- Output shaft and last wheel of a servo; 5,000 a year.
- Datum: lower bearing's top face, z up, mm.
- Bearings: 4 x 11 x 4, z -4 to 0; 6 x 10 x 2.5, z 10.2 to 12.7. The cover and its bearing must lift off; float 0.1.
- Driving pinion: module 0.4, 11 teeth, shift +0.55, centres 9.0, z 2.6 to 7.2.
- On the pinion's axis, 13.14 wheels at z 0.35 to 1.25 and 7.2 to 9.5.
- Room round the wheel: radius 7.05.
- Fixed stops: z 7.25 to 10.2, outside radius 5, ±110 degrees from neutral, set for a 1.6 wide stop.
- Sensor coupler: slot for a 1.6 tang, z -5.55 to -4.3.
- Arm: 25-tooth servo spline, 5.9 across, M3 screw, top z 18.2, above a boss at z 13.4.
- Load: 2.06 N m, with 120 N at the arm, 17 out.

Spline, tang, stop lug and wheel sit on one shaft, and a hob reaches only the wheel. The blank is therefore metal injection moulded in 16MnCr5. Rim and journals are turned, the teeth hobbed and case-hardened, and the journals ground to 3.99 and 5.99 mm, a sliding fit. The M3 thread stays soft.

- The wheel has 34 teeth, 13.9 mm across and 4.4 mm wide.
- The necks are 4.6 mm: the two neighbouring wheels pass them by 0.13 mm. Torsion there is 16 × 2060 / (π × 4.6³) = 108 MPa.
- The stop lug ends at radius 5.9 mm, inside the tooth roots at 6.08, so the hob passes it. It meets each stop with 2.06 N m / 5.4 mm = 380 N.
- A hollow under the wheel, 9.6 mm across and 2.4 deep, saves about 1 g.
- A collar stops 0.1 mm below the upper bearing, which sets the float.

The model, in build123d:

```python
"""Output gear. The brief's datum, the lower bearing's top face, is at z = 20.1 here (POCKET_FLOOR)."""

from collections import namedtuple
from math import acos, atan2, cos, hypot, pi, radians, sin, sqrt, tan
from build123d import *

LEAD_IN = 0.3
Gear = namedtuple("Gear", "module count shift tip_d thinning")  # thinning: its share of the backlash
PRESSURE_ANGLE = 20
OUTPUT_WHEEL = Gear(0.4, 34, -0.55, 13.9, 0.01)
RUNNING_PLAY = 0.01
FLANGE_T = 0.3
POCKET_FLOOR = 20.1
END_FLOAT = 0.1
FIRST_Z = POCKET_FLOOR + FLANGE_T
FIRST_PINION_L = 2.3
OUTPUT_Z, OUTPUT_FACE = FIRST_Z + FIRST_PINION_L, 4.4
LOWER_BEARING, UPPER_BEARING = (4, 11, 4), (6, 10, 2.5)  # 694 and MR106, static ratings 350 and 220 N
LOWER_BEARING_Z, UPPER_BEARING_Z = POCKET_FLOOR - LOWER_BEARING[2], 30.3
LOWER_JOURNAL_D, UPPER_JOURNAL_D = LOWER_BEARING[0] - RUNNING_PLAY, UPPER_BEARING[0] - RUNNING_PLAY
NECK_D, NECK_R, COLLAR_D, COLLAR_T, COLLAR_TOP = 4.6, 0.3, 6.8, 0.4, UPPER_BEARING_Z - END_FLOAT
HOLLOW_D, HOLLOW_H, HOLLOW_TAPER = 9.6, 2.4, 0.1  # cored out under the wheel
TANG_T, TANG_H, TANG_D = 1.6, 1.2, 3.4
TANG_Z = LOWER_BEARING_Z - END_FLOAT - TANG_H
SPLINE_TEETH, SPLINE_D, SPLINE_ROOT_D = 25, 5.9, 5.35  # the 25T servo spline
SPLINE_LAND, SPLINE_Z, SPLINE_TOP, SPLINE_CHAMFER = 0.12, 33.0, 38.3, 0.35
HORN_SCREW_D, HORN_SCREW_CORE, HORN_THREAD_DEPTH, HORN_DRILL_DEPTH = 3, 2.5, 5.5, 6.5  # M3 for the horn screw
STOP_RADIUS, STOP_W, STOP_TOP = 5.9, 1.6, 30.0  # an upright lug on the wheel, clear of the hob: 380 N on a post at stall torque
DOWN = (Align.CENTER, Align.CENTER, Align.MAX)


def level(z):
    return Plane.XY.offset(z)


def polar(radius, angle):
    return radius * cos(angle), radius * sin(angle)


def root_d(gear):
    return gear.module * (gear.count - 2.5 + 2 * gear.shift)


def teeth(gear, outside=None, inside=None):
    """The outline of an involute spur gear, with a tooth on +x; inside the base circle the flanks are radial."""
    angle, step = radians(PRESSURE_ANGLE), 2 * pi / gear.count
    tip, root, base = (outside or gear.tip_d) / 2, (inside or root_d(gear)) / 2, gear.module * gear.count / 2 * cos(angle)
    foot = (pi / 2 + 2 * gear.shift * tan(angle) - gear.thinning / gear.module) / gear.count + tan(angle) - angle
    rolls = [tan(acos(base / tip)) * sqrt(k / 4) for k in range(5)]
    flank = [(base * hypot(1, roll), foot - roll + atan2(roll, 1)) for roll in rolls]
    land = flank[-1][1]
    edges = []
    for k in range(gear.count):
        at = lambda radius, turn: Vector(polar(radius, k * step + turn))
        for side in (-1, 1):
            edges += [Edge.make_line(at(root, side * foot), at(base, side * foot)), Edge.make_spline([at(r, side * a) for r, a in flank])]
        edges += [Edge.make_three_point_arc(at(tip, -land), at(tip, 0), at(tip, land)),
                  Edge.make_three_point_arc(at(root, foot), at(root, step / 2), at(root, step - foot))]
    with BuildSketch() as outline:
        add(Face(Wire(edges)))
    return outline.sketch


def spline(oversize=0):
    """The 25T servo spline: straight flanks, a land at tip and root."""
    tip, root, step = (SPLINE_D + oversize) / 2, (SPLINE_ROOT_D + oversize) / 2, 2 * pi / SPLINE_TEETH
    land = SPLINE_LAND / SPLINE_D
    tooth = [(tip, -land), (tip, land), (root, step / 2 - land), (root, step / 2 + land)]
    with BuildSketch() as outline:
        Polygon(*[polar(r, k * step + a) for k in range(SPLINE_TEETH) for r, a in tooth], align=None)
    return outline.sketch


def stop_lug():
    with BuildSketch() as outline:
        Circle(STOP_RADIUS)
        Rectangle(2 * STOP_RADIUS, STOP_W, align=(Align.MAX, Align.CENTER), mode=Mode.INTERSECT)
    return outline.sketch


def seat(d, depth, lead_in=LEAD_IN):
    """A round seat with a chamfered mouth at z = 0, as a body to cut with; it reaches down."""
    with BuildPart() as body:
        with BuildSketch(Plane.XZ):
            Polygon((0, 0), (0, -depth), (d / 2, -depth), (d / 2, -lead_in), (d / 2 + lead_in, 0), align=None)
        revolve(axis=Axis.Z)
    return body.part


def output_profile():
    """Radius and height of the output gear's round outline, from the tang up to the spline."""
    lower, upper = LOWER_JOURNAL_D / 2, UPPER_JOURNAL_D / 2
    wheel_top, collar = OUTPUT_Z + OUTPUT_FACE, COLLAR_TOP - COLLAR_T
    neck, rim = NECK_D / 2, OUTPUT_WHEEL.tip_d / 2
    return [(TANG_D / 2, TANG_Z), (TANG_D / 2, TANG_Z + TANG_H), (lower, TANG_Z + TANG_H + LEAD_IN), (lower, POCKET_FLOOR), (neck, POCKET_FLOOR),
            (neck, OUTPUT_Z + HOLLOW_H), (HOLLOW_D / 2 - HOLLOW_TAPER, OUTPUT_Z + HOLLOW_H), (HOLLOW_D / 2, OUTPUT_Z),
            (rim, OUTPUT_Z), (rim, wheel_top), (neck, wheel_top), (neck, collar), (COLLAR_D / 2, collar),
            (COLLAR_D / 2, COLLAR_TOP), (upper, COLLAR_TOP), (upper, SPLINE_Z - 0.05), (SPLINE_D / 2, SPLINE_Z)]


def neck_roots(outline):
    return [v for v in outline.vertices() if abs(v.X - NECK_D / 2) < 0.01 and v.Y > OUTPUT_Z]


with BuildPart() as gear:
    with BuildSketch(Plane.XZ) as outline:
        Polygon((0, TANG_Z), *output_profile(), (0, SPLINE_Z), align=None)
        fillet(neck_roots(outline), NECK_R)
    revolve(axis=Axis.Z)
    with BuildSketch(level(OUTPUT_Z)):
        Circle(OUTPUT_WHEEL.tip_d)
        add(teeth(OUTPUT_WHEEL, OUTPUT_WHEEL.tip_d - 0.002), mode=Mode.SUBTRACT)
    extrude(amount=OUTPUT_FACE, mode=Mode.SUBTRACT)
    with BuildSketch(level(SPLINE_Z)):
        add(spline())
    extrude(amount=SPLINE_TOP - SPLINE_Z)
    with BuildSketch(Plane.XZ):
        edge = SPLINE_D / 2 - SPLINE_CHAMFER
        Polygon((edge, SPLINE_TOP), (edge + 1, SPLINE_TOP - 1), (edge + 1, SPLINE_TOP), align=None)
    revolve(axis=Axis.Z, mode=Mode.SUBTRACT)
    with Locations((0, 0, SPLINE_TOP)):
        add(seat(HORN_SCREW_D, HORN_THREAD_DEPTH), mode=Mode.SUBTRACT)
        Cylinder(HORN_SCREW_CORE / 2, HORN_DRILL_DEPTH, align=DOWN, mode=Mode.SUBTRACT)
    # the tang that turns the sensor, and the stop lug
    with BuildSketch(level(TANG_Z)):
        Rectangle(2 * TANG_D, 2 * TANG_D)
        Rectangle(2 * TANG_D, TANG_T, mode=Mode.SUBTRACT)
    extrude(amount=TANG_H, mode=Mode.SUBTRACT)
    with BuildSketch(level(OUTPUT_Z + OUTPUT_FACE)):
        add(stop_lug())
    extrude(amount=STOP_TOP - OUTPUT_Z - OUTPUT_FACE)

result = gear.part
```
